The lower cover of an indoor robot is a round ABS wall, made in two halves of about 0.5 kg. Each half needs two fixing points to the steel base plate, and nothing may show on the outside.

Heights are from the plate's underside, radii from the robot's centre. The plate is 8 mm thick and ends at radius 226; it has an M4 thread at radius 214 for each point, open from below. The cover's inner face is at radius 227.5 at height 0 and at 228.4 at 20 mm below, leaning evenly between. It is smooth there.

The fixing may reach 25 mm below the plate and 40 mm along the wall. Someone tugging at the cover's lower edge may pull with 50 N. The cover comes off for service, again and again, with a screwdriver from below. 6,000 pieces a year.

A small angle bridges the corner between plate and cover. Its leg is bonded to the smooth inner wall, so no screw shows outside, and its shelf is screwed up against the plate. Removing the cover undoes only the screw.

It is injection moulded in ABS, like the wall, so one adhesive suits both faces. The leg is 20 mm high and about 30 mm wide. It follows the wall's curve and lean, 0.05 mm off it for the adhesive. Over some 600 mm² of bond, a 50 N tug straight down makes less than 0.1 MPa; an outward pull, which peels the bond, is to be tested.

The shelf is 3 mm thick and reaches in to radius 207. Its 5 mm hole at radius 214 gives an M4 screw half a millimetre of play each way, for the cover's tolerance. The leg thins from 3 mm at the root to 2.5 mm at its foot, and the inner corner is rounded by 1.5 mm. The ends lean 3 degrees so that the mould opens along the leg.

The model, in FreeCAD:

```python
"""Skirt lug. An angle bonded inside the skirt (the lower cover), and screwed up against the chassis plate (the base plate).
Z = 0 is the floor, and the plate's underside lies at Z = 68; the lug is drawn at the robot's front, towards -Y."""

import math
import FreeCAD as App
import Part
from FreeCAD import Vector

WALL = 3
THIN_WALL = 2.5
SHUT_DRAFT = 3  # of edges along which the cavity shuts on the core
SKIRT_Z = 25
SKIRT_WALL = 3.5
SKIRT_FOOT = (233, SKIRT_Z, 0.047)  # radius, height, lean of the wall
LUG_R = 214
LUG_H = 20
LUG_W = 32
CHASSIS_Z = 68


def turned(profile):
    """The profile (radius, height) turned about Z."""
    points = [Vector(r, 0, z) for r, z in profile]
    face = Part.Face(Part.makePolygon(points + points[:1]))
    return face.revolve(Vector(0, 0, 0), Vector(0, 0, 1), 360)


def skirt_outside(z):
    r, foot, lean = SKIRT_FOOT
    return r - (z - foot) * lean


def skirt_inside(z):
    return skirt_outside(z) - SKIRT_WALL


def lug_width():
    y, z0, z1 = -LUG_R - 30, CHASSIS_Z - LUG_H, CHASSIS_Z
    wide = LUG_W / 2
    narrow = wide - LUG_H * math.tan(math.radians(SHUT_DRAFT))
    points = [Vector(-wide, y, z0), Vector(wide, y, z0), Vector(narrow, y, z1), Vector(-narrow, y, z1)]
    return Part.Face(Part.makePolygon(points + points[:1])).extrude(Vector(0, 60, 0))


top, low, under = CHASSIS_Z, CHASSIS_Z - LUG_H, CHASSIS_Z - WALL
back, heel = skirt_inside(top) - 0.05, skirt_inside(low) - 0.05

lug = turned([(LUG_R - 7, top), (LUG_R - 7.1, under), (back - WALL, under), (heel - THIN_WALL, low), (heel, low), (back, top)])
inner_corner = [e for e in lug.Edges
                if isinstance(e.Curve, Part.Circle) and abs(e.Curve.Radius - (back - WALL)) < 0.001]
lug = lug.makeFillet(1.5, inner_corner)
lug = lug.common(lug_width())
lug = lug.cut(Part.makeCylinder(5 / 2, LUG_H, Vector(0, -LUG_R, low)))

result = lug
Part.show(result)
```
